Background: the outlet ball of a chemical pump needs a guide that limits its lift and lets the liquid out sideways.

Heights from the face that the guide stands on, in mm:
- Bore round it: 51 diameter
- Seat: 22 bore, top 0.1 below the face; ball 28.575
- Outlet gallery: 22 diameter, crossing the bore at height 22
- A screwed plug presses on the guide at height 41; from 34 upward the plug's skirt leaves 47 diameter free
- Flow area at least that of a 20 bore
- The guide goes in and comes out by hand from above, with an M8 rod
- Ultrapure hot acids, 5 to 100 °C
- 600 a year

The plug clamps this piece, so it needs no fit of its own. A foot 50.6 across and 3 high centres it in the 51 bore and still slides.

Above the foot it narrows to 40. That clears the plug's skirt and leaves a gap of 5.5 all round. Liquid runs round both sides to the gallery, and between foot and skirt it has 2 × 5.5 × 31 = 341 mm², a little more than a 20 bore.

The ball runs in a 30 bore with 0.7 to spare all round. A roof at 32 stops it after nearly 10 of lift, when the gap at the seat is about 430 mm², more than the 314 of a 20 bore. Two 16 cross holes at height 12 open four windows beside the ball.

The roof is 9 thick and tapped M8 for the rod. PTFE suits the acids, and turning plus cross-drilling makes every feature.

The model, in FreeCAD:

```python
"""Valve cage. Guides the outlet ball. It slides into its bore, and the plug clamps it on the face below, z = 0."""

import FreeCAD as App
import Part
from FreeCAD import Vector

M8 = (8, 1.25)
UPPER_D = 51
CAGE_BORE, CAGE_ROOF, WINDOW_D, WINDOW_Z = 30, 32, 16, 12  # heights from the face it stands on
CAGE_D, CAGE_H, CAGE_WAIST, CAGE_FOOT = UPPER_D - 0.4, 41, 40, 3


def rod(d, z0, z1):
    return Part.makeCylinder(d / 2, z1 - z0, Vector(0, 0, z0))


def rims(part, d, *heights):
    """The circular edges of diameter d at these heights."""
    return [e for e in part.Edges
            if isinstance(e.Curve, Part.Circle)
            and abs(2 * e.Curve.Radius - d) < 1e-3
            and any(abs(e.Curve.Center.z - z) < 1e-3 for z in heights)]


def windows(z):
    """Two cross holes at this height."""
    return [Part.makeCylinder(WINDOW_D / 2, 2 * CAGE_D, Vector(0, 0, z) - axis * CAGE_D, axis)
            for axis in (Vector(0, 1, 0), Vector(1, 0, 0))]


p = rod(CAGE_D, 0, CAGE_FOOT).fuse(rod(CAGE_WAIST, 0, CAGE_H)).removeSplitter()
p = p.makeChamfer(0.5, rims(p, CAGE_D, 0) + rims(p, CAGE_WAIST, CAGE_H))
p = p.cut(rod(CAGE_BORE, 0, CAGE_ROOF))
p = p.cut(rod(M8[0], 0, CAGE_H))
for window in windows(WINDOW_Z):
    p = p.cut(window)

result = p
Part.show(result)
```
